- Holds a pipe robot's boards, regulator and tether socket beside its spine. 10 a year.
- Datum: spine's axis at its rear end; x right, y forward, z up.
- Spine: face at x 12, M3 bolts through it at y 102, 122, 142, z −7.5; nuts on the far side.
- Room: x 8 to 100, y 65 to 205, z −50 to 15, less the spine (24 square, up to y 164), the servo housing (y 164 to 195, out to x 24) and a guide bar with its arm (up to y 74, z −7.5 to 5).
- Computer: 85 × 56, M2.5 holes 58 × 49, the front ones 3.5 from its front edge; a jack stands 2.5 out on its left; with the board above it 22 high. Plugs and leads need 14 at each end.
- Flat metal floor and lid close it; a pad 30 × 30 under the computer leads its heat into the floor; foam under the lid, 2 thick, fitted 1.25.
- Cables leave under the lid: seven servo leads 1.4 thick, a ribbon 8.9 × 1 on a USB lead 5 × 1.2, two Ø2.3, two Ø2.
- Regulator: 16 wide, 40 long, 20 high; two M3 screws 48 apart. Socket: M12 panel thread.
- A cord pulls backward with 90 N.
- Drips from above; must not collect water.

Drips must run off, so the box tilts 12° forward while its flange stays square to the spine. Walls that slope against a flange would need much support on a filament printer, so it is powder-printed in PA12.

The inside is 60 × 116 mm and the walls are 2 mm thick. A ledge at the bottom takes the floor plate from below and carries the computer's four posts.

The 5 mm flange holds the bolts' heads in hexagon pockets. Three nuts on the spine's open side then free the tray with everything on it. The bolts drop in by slots from above.

The cables lie in notches of their own shape in the wall's top edge. Plugs needn't pass through holes, and the lid's foam presses on the cables. Four bosses outside the foam stand 1.25 mm proud and set its squeeze.

The cord's eye is 6 mm thick with 3.5 mm each side of its hole: 90 / (2 × 3.5 × 6) = 2.1 MPa. The 2 mm wall behind it is to be tested.

CAD program (CadQuery, mm):

```python
"""Tray. The frame of the boards' box, on a flange that shares three of the spine's bolts. Floor and lid shut it against splashes: it has no vents.
The origin is the middle of the computer's four holes, at the floor plate's underside, and the axes tilt 12 degrees forward with the box. The flange, with socket, eye and regulator, is laid out from the spine's datum and then turned into these axes."""

import math

import cadquery as cq

PLAY = 0.3  # each side of a printed slide or window
CLEAR = {2: 2.4, 2.5: 2.9, 3: 3.4, 4: 4.4}  # clearance holes
INSERT_D = {2.5: 3.5, 3: 4}
NYLON_PILOT = 1.8
NUT_AF = {3: 5.7, 4: 7.2}
LEAD_D, HARNESS_D, USB_D = 1.4, 1, 1.2  # the flat leads' thicknesses: a servo's; the head's ribbon of seven cores, 26 AWG; the camera's shielded USB lead
HARNESS_W, USB_W, BUNDLE_T = 8.9, 5, HARNESS_D + USB_D  # their widths; from the tray to the head the two lie on each other
WIRE_D, DATA_D = 2.3, 2  # 18 AWG silicone wire; the tether's two twisted pairs
GUIDE_W = 74
SPINE_W = 24
SPINE_GAP = 16
SPINE_L = 2 * GUIDE_W + SPINE_GAP
BOLTS = [(x, y) for x in (-7.5, 7.5) for y in (-15, 5, 25)]
TRAY_AT, TRAY_SLOPE = (61, 148.5, -35.5), 12  # the origin's place from the spine's datum, and the slope to the front, so that drips run off the lid
TRAY_ROOM, TRAY_CORNER, TRAY_H, TRAY_T = (-31.5, 28.5, -69, 47), 13.5, 28, 2
TRAY_FLOOR, TRAY_LEDGE, COMPUTER_Z, FLOOR_WINDOW = 1.5, 3, 6, (-20, 20, -61, 39)
SEAL_FITTED = 1.25
LID_Z, LID_BOSS, FLOOR_BOSS = TRAY_H + SEAL_FITTED, 8, 6
CORNER_SCREWS = [(x, TRAY_ROOM[3] + TRAY_T - LID_BOSS / 2) for x in (TRAY_ROOM[0] + TRAY_T, TRAY_ROOM[1] - TRAY_T)]
EAR_SCREWS = [(x, -75.5) for x in (-23, 26.5)]
LID_SCREWS, FLOOR_SCREWS = EAR_SCREWS + CORNER_SCREWS, [(x, TRAY_ROOM[2] + 2.5) for x in (TRAY_ROOM[0] + 2.5, TRAY_ROOM[1] - 2.5)] + CORNER_SCREWS
BEDDING = 0.1  # of silicone round a cable in its notch
SUPPLY_WAYS = [(-46.5 - 3.5 * k, d) for k, d in enumerate((WIRE_D, WIRE_D, DATA_D, DATA_D))]  # y and diameter
BOARD_SCREWS = [(x, y) for x in (-24.5, 24.5) for y in (-29, 29)]  # Raspberry Pi: M2.5 on 58 x 49
HEADER_PITCH = 3.6
SERVO_HEADERS = [(-2 + HEADER_PITCH * k, -6) for k in range(7)]
HEAD_SOCKET_AT = (-9.5, 21)
FLANGE, FLANGE_Y, FLANGE_Z, HEAD_POCKET = 5, (84, 163.5), (-13, -2.5), 2
SOCKET_AT = (19, -22)
SOCKET_PLATE = 4
TETHER_D = 12
TETHER_AF = 15
CORD_EYE = (35, 73, -16)
REGULATOR_AT = (19, 136)
REGULATOR_PITCH = 48
REGULATOR_SCREWS = [(REGULATOR_AT[0], REGULATOR_AT[1] + s * REGULATOR_PITCH / 2) for s in (-1, 1)]


def block(x0, x1, y0, y1, z0, z1):
    return cq.Workplane("XY").box(x1 - x0, y1 - y0, z1 - z0, centered=False).translate((x0, y0, z0))


def rounds(d, start, end, places):
    """Upright posts or holes."""
    return cq.Workplane("XY", origin=(0, 0, start)).pushPoints(places).circle(d / 2).extrude(end - start)


SLOPED = cq.Location(TRAY_AT, (1, 0, 0), -TRAY_SLOPE)
LEAD_WAY = (SERVO_HEADERS[0][0] - HEADER_PITCH / 2 - PLAY, SERVO_HEADERS[-1][0] + HEADER_PITCH / 2 + PLAY)
(left, right, back, front), spine, level = TRAY_ROOM, SPINE_W / 2, SLOPED.inverse


def tray_outline(z0, z1, grown=0):
    """The walls' outside, grown outward."""
    out = TRAY_T + grown
    return block(left - out, right + out, back - out, front + out, z0, z1).edges("|Z").fillet(LID_BOSS / 2 + grown)


def tray_room(z0, z1):
    """The walls' inside; the lid's front screws stand outside its cut corners."""
    return (
        cq.Workplane("XY", origin=(0, 0, z0))
        .polyline([(left, back), (right, back), (right, front - TRAY_CORNER), (right - TRAY_CORNER, front), (left + TRAY_CORNER, front), (left, front - TRAY_CORNER)])
        .close()
        .extrude(z1 - z0)
        .edges("|Z")
        .fillet(LID_BOSS / 2 - TRAY_T)
    )


wall, x = TRAY_AT[0] + left - TRAY_T / 2, HEAD_SOCKET_AT[0]
bolts = [(SPINE_L - GUIDE_W / 2 - y, BOLTS[0][0]) for _, y in BOLTS[:3]]

flange = block(spine, spine + FLANGE, *FLANGE_Y, *FLANGE_Z)
flange = flange.union(block(spine, wall, FLANGE_Y[0], FLANGE_Y[0] + 13, *FLANGE_Z))
for (far, _), (near, _) in zip(bolts, bolts[1:]):
    flange = flange.union(block(spine, wall, near + 6, far - 6, FLANGE_Z[0], FLANGE_Z[1] - 4))
flange = flange.union(block(spine, wall, bolts[0][0] + 6, bolts[0][0] + 14, FLANGE_Z[0], FLANGE_Z[1] - 7))
# it holds its bolts' heads, so that three nuts on the open side free the tray with all that it carries; the bolts drop in by slots, and leave the wall whole
bolt_heads = cq.Workplane("ZY", origin=(spine + FLANGE, 0, 0)).pushPoints([(z, y) for y, z in bolts])
flange = flange.cut(bolt_heads.circle(CLEAR[3] / 2).extrude(FLANGE))
flange = flange.cut(bolt_heads.polygon(6, NUT_AF[3] / math.cos(math.pi / 6)).extrude(HEAD_POCKET))
for y, z in bolts:
    flange = flange.cut(block(spine, spine + FLANGE, y - CLEAR[3] / 2, y + CLEAR[3] / 2, z, FLANGE_Z[1]))
for middle, y in REGULATOR_SCREWS:
    flange = flange.union(block(spine, middle + 4.5, y - 4, y + 3.5, FLANGE_Z[0], FLANGE_Z[1] - 3))
flange = flange.cut(rounds(INSERT_D[3], FLANGE_Z[0], FLANGE_Z[0] + 6.2, REGULATOR_SCREWS))
# the socket's plate
socket = cq.Workplane("XZ", origin=(0, FLANGE_Y[0], 0)).pushPoints([SOCKET_AT])
plate = (
    socket.circle(TETHER_AF / 2 + 2)
    .extrude(-SOCKET_PLATE)
    .union(block(spine, wall, FLANGE_Y[0], FLANGE_Y[0] + SOCKET_PLATE, SOCKET_AT[1], FLANGE_Z[0]))
    .cut(socket.circle(TETHER_D / 2 + 0.15).extrude(-SOCKET_PLATE))
)
flange = flange.union(plate)
# the eye for the tether's strain relief
eye_x, eye_y, eye_z = CORD_EYE
eye = (
    rounds(12, eye_z - 3, eye_z + 3, [(eye_x, eye_y)])
    .union(block(eye_x - 6, eye_x + 6, eye_y, eye_y + 9, eye_z - 3, eye_z + 3))
    .cut(rounds(5, eye_z - 3, eye_z + 3, [(eye_x, eye_y)]))
)
flange = flange.union(eye)

tray = tray_outline(TRAY_FLOOR, TRAY_H)
# the two ears that the lid's rear screws go into
tray = tray.union(rounds(LID_BOSS, TRAY_H - LID_BOSS + 1, TRAY_H, EAR_SCREWS))
for ear_x, ear_y in EAR_SCREWS:
    tray = tray.union(block(ear_x - LID_BOSS / 2, ear_x + LID_BOSS / 2, ear_y, ear_y + 1.5 * LID_BOSS, TRAY_H - LID_BOSS + 1, TRAY_H))
tray = tray.union(cq.Workplane(obj=flange.val().moved(level)))
tray = tray.cut(tray_room(TRAY_LEDGE, TRAY_LEDGE + TRAY_H))
# the floor is bedded under a ledge, which carries the boards
tray = tray.cut(tray_outline(TRAY_FLOOR - TRAY_H, TRAY_FLOOR, PLAY))
tray = tray.cut(block(*FLOOR_WINDOW, TRAY_FLOOR, TRAY_LEDGE))
tray = tray.union(rounds(FLOOR_BOSS, TRAY_LEDGE, TRAY_FLOOR + 7, FLOOR_SCREWS[:2]))
tray = tray.cut(rounds(NYLON_PILOT, TRAY_FLOOR, TRAY_FLOOR + 5.8, FLOOR_SCREWS))
tray = tray.union(rounds(7, TRAY_LEDGE, COMPUTER_Z, BOARD_SCREWS))
tray = tray.cut(rounds(INSERT_D[2.5], TRAY_FLOOR, COMPUTER_Z, BOARD_SCREWS))
# the lid stops on four bosses outside its gasket
tray = tray.union(rounds(LID_BOSS, TRAY_H, LID_Z, LID_SCREWS))
tray = tray.cut(rounds(INSERT_D[3], LID_Z - 7, LID_Z, LID_SCREWS))
# notches of the cables' own sections: each is laid in with its plug on and bedded in silicone, and the lid's gasket presses on it
tray = tray.cut(block(*LEAD_WAY, back - TRAY_T, back, TRAY_H - LEAD_D - 2 * BEDDING, TRAY_H))
for width, deep in ((HARNESS_W, HARNESS_D), (USB_W, BUNDLE_T)):
    tray = tray.cut(block(x - width / 2 - PLAY, x + width / 2 + PLAY, front, front + TRAY_T, TRAY_H - deep - 2 * BEDDING, TRAY_H))
for y, d in SUPPLY_WAYS:
    tray = tray.cut(
        cq.Workplane("YZ", origin=(left, 0, 0))
        .pushPoints([(y, TRAY_H)])
        .slot2D(2 * (d + 2 * BEDDING), d + 2 * BEDDING, 90)
        .extrude(-TRAY_T)
    )

result = tray
```
